- Large wheel of the first gear stage that swings a robot's turret; ratio 4 to 1.
- Pinion: module 2, 25 teeth, 20° pressure angle, 30 mm face, 125 mm from the wheel's axis.
- It sits on a hollow reducer input: flange 130 mm across, spigot 80 mm and 8 mm high, six M8 threads on a 105 mm circle.
- Room: 41 mm from the flange to the ceiling, screw heads included; 157 mm radius.
- Torque on the pinion: 48 N·m at peak, in both directions. The wheel turns at up to 875 rpm.
- Runs in grease, in a closed room.
- 200 a year.

The ratio and the pinion fix 100 teeth of module 2: (100 + 25) × 2 / 2 = 125 mm. The tip diameter is 204 mm.

Peak tooth force is 48 / 0.025 = 1,920 N. On a 26 mm face that gives roughly 80 MPa at the tooth root, so bending is easy. Wear from constant reversing decides the material: 16MnCr5, turned, hobbed and case-hardened. The bore is ground afterwards, because hardening distorts it and the teeth must run true to the spigot.

The face is 4 mm narrower than the pinion's, so the whole width stays in mesh if the two sit slightly apart in height. With 8 mm screw heads the stack is 34 mm of the 41 available.

The wheel is a plain disc with an 80 mm bore and six 9 mm holes. A web or hub would add turning work and save little. Tooth thickness is reduced by 0.12 mm for backlash.

CAD program (CadQuery, mm):

```python
"""J1 wheel."""

import math
import cadquery as cq

CLEAR = {3: 3.4, 4: 4.5, 5: 5.5, 6: 6.6, 8: 9, 10: 11, 12: 13.5, 16: 17.5, 20: 22}
hub_bore = 80
hub_screws = (6, 105, 8)
module, teeth, face = 2, 100, 26
BACKLASH = 0.12
edge = 0.5


def involute(module, teeth, steps=4):
    """One flank of a tooth, from root to tip, as (radius, angle from the tooth's middle)."""
    pitch, pressure = module * teeth / 2, math.radians(20)
    base, root, tip = pitch * math.cos(pressure), pitch - 1.25 * module, pitch + module
    half = (math.pi * module / 2 - BACKLASH) / (2 * pitch) + math.tan(pressure) - pressure
    radii = [root + (tip - root) * k / steps for k in range(steps + 1)]
    return [(r, half - math.tan(math.acos(base / r)) + math.acos(base / r)) for r in radii]


def gear_outline(module, teeth):
    """Involute teeth, one of them on +x."""
    flank = involute(module, teeth)

    def point(r, a):
        return (r * math.cos(a), r * math.sin(a))

    outline = cq.Workplane("XY", origin=(0, 0, -1))
    for k in range(teeth):
        mid = 2 * math.pi * k / teeth
        rising = [point(r, mid - a) for r, a in flank]
        falling = [point(r, mid + a) for r, a in flank[::-1]]
        outline = outline.lineTo(*rising[0]) if k else outline.moveTo(*rising[0])
        outline = (
            outline.threePointArc(rising[2], rising[4])
            .lineTo(*falling[0])
            .threePointArc(falling[2], falling[4])
        )
    return outline.close()


tip_r = module * (teeth + 2) / 2
bore_r = hub_bore / 2
proud = 1  # the blank's chamfers run on past the tooth tips

blank = (
    cq.Workplane("XZ")
    .polyline([
        (bore_r + edge, 0),
        (tip_r - edge, 0),
        (tip_r + proud, edge + proud),
        (tip_r + proud, face - edge - proud),
        (tip_r - edge, face),
        (bore_r + edge, face),
        (bore_r, face - edge),
        (bore_r, edge),
    ])
    .close()
    .revolve(360, (0, 0, 0), (0, 1, 0))
)

count, circle, screw = hub_screws
holes = (
    cq.Workplane("XY", origin=(0, 0, -1))
    .polarArray(circle / 2, 180 / count, 360, count)
    .circle(CLEAR[screw] / 2)
    .extrude(face + 2)
)

result = blank.intersect(gear_outline(module, teeth).extrude(face + 2)).cut(holes)
```
